Five small gearboxes in one robot need the same intermediate gear, which makes 1.5 million pieces a year. It turns freely on a fixed 2 mm steel pin between thrust faces 7.5 mm apart.

All teeth are module 0.6, 20°. From the gear's lower face, the driving pinion covers z −0.1 to 3.2. It has 12, 16 or 24 teeth, at 18.0, 19.2 or 21.6 mm centres. The driven wheel starts at z 3.3 and is 3 or 4 mm wide. It has 48 teeth at 18.0 mm, or 42 at 16.2. The driving pinions have a profile shift of +0.3, the driven wheels −0.3. All mates are nylon, plain but for the 48-tooth driven wheels, which have 30% glass fibre.

The hardest gearbox turns it at 4,550 rpm, and puts 0.057 N m through it when jammed. Greased, closed housing.

The centre distances settle the teeth: 48 to meet the drivers, 12 to drive the next wheel. Acetal runs well against plain nylon, and moulding gives both rows in one shot. The glass in the 48-tooth driven wheels wears acetal faster. Grease slows this, but a life test must show that the small row lasts.

Twelve teeth would be undercut at 20°, where (17 − 12) / 17 asks a shift of 0.29. The small row therefore has +0.3 and the large row −0.3, which also suits the mates. The small row carries 0.057 / 0.0036 = 16 N. On 4 mm of face that is 16 / (4 × 0.6 × 0.35) = 19 MPa, comfortable for acetal.

The large row is 3 mm wide and the small one 4.3 long, 7.3 together, which leaves 0.2 mm of end play. A ring-shaped recess thins the large wheel's web to 1.7 mm, nearer the thickness of its rim and hub. The bore is 2.1 mm. The gate is on the hub, so that the teeth run true.

The model, in FreeCAD:

```python
"""Fast gear."""

import math
import FreeCAD as App
import Part
from FreeCAD import Vector

MODULE, BACKLASH, SHIFT = 0.6, 0.06, 0.3                                         # all gears
PINION_TEETH = 12
WHEEL_TEETH = 48
GEAR_FACE, PINION_FACE, GEAR_STEP = 3, 4, 3.3
CLUSTER_HEIGHT = GEAR_STEP + PINION_FACE


def polar(r, angle):
    return Vector(r * math.cos(math.radians(angle)), r * math.sin(math.radians(angle)), 0)


def cylinder(d, start, end):
    return Part.makeCylinder(d / 2, end - start, Vector(0, 0, start))


def ring(outer, inner, start, end):
    return cylinder(outer, start, end).cut(cylinder(inner, start, end))


def straight(face, start, end):
    return face.translated(Vector(0, 0, start)).extrude(Vector(0, 0, end - start))


def gear_outline(teeth, shift):
    """Involute teeth of 20 degrees, the first of them on +x."""
    involute = lambda a: math.tan(a) - a
    pressure = math.radians(20)
    base = MODULE * teeth / 2 * math.cos(pressure)
    root, tip = MODULE * (teeth / 2 - 1.25 + shift), MODULE * (teeth / 2 + 0.9 + shift)
    half = lambda r: math.degrees((math.pi / 2 + 2 * shift * math.tan(pressure) - BACKLASH / MODULE) / teeth + involute(pressure) - involute(math.acos(min(1, base / r))))
    radii = (base, 0.6 * base + 0.4 * tip, tip)
    edges = []
    for k in range(teeth):
        angle, following = 360 * k / teeth, 360 * (k + 1) / teeth
        rising = [polar(r, angle - half(r)) for r in radii]
        falling = [polar(r, angle + half(r)) for r in reversed(radii)]
        edges.append(Part.Arc(*rising).toShape())
        edges.append(Part.LineSegment(rising[-1], falling[0]).toShape())
        edges.append(Part.Arc(*falling).toShape())
        gap = [
            falling[-1],
            polar(root, angle + half(base)),
            polar(root, following - half(base)),
            polar(base, following - half(base)),
        ]
        edges += [Part.LineSegment(a, b).toShape() for a, b in zip(gap, gap[1:])]
    return Part.Face(Part.Wire(edges))


wheel = straight(gear_outline(WHEEL_TEETH, -SHIFT), 0, GEAR_FACE)
pinion = straight(gear_outline(PINION_TEETH, SHIFT), GEAR_FACE, CLUSTER_HEIGHT)
part = wheel.fuse(pinion).removeSplitter()
part = part.cut(ring(23.4, 7, -1, 1.3))
part = part.cut(cylinder(2.1, -1, 9))

result = part.removeSplitter()
Part.show(result)
```
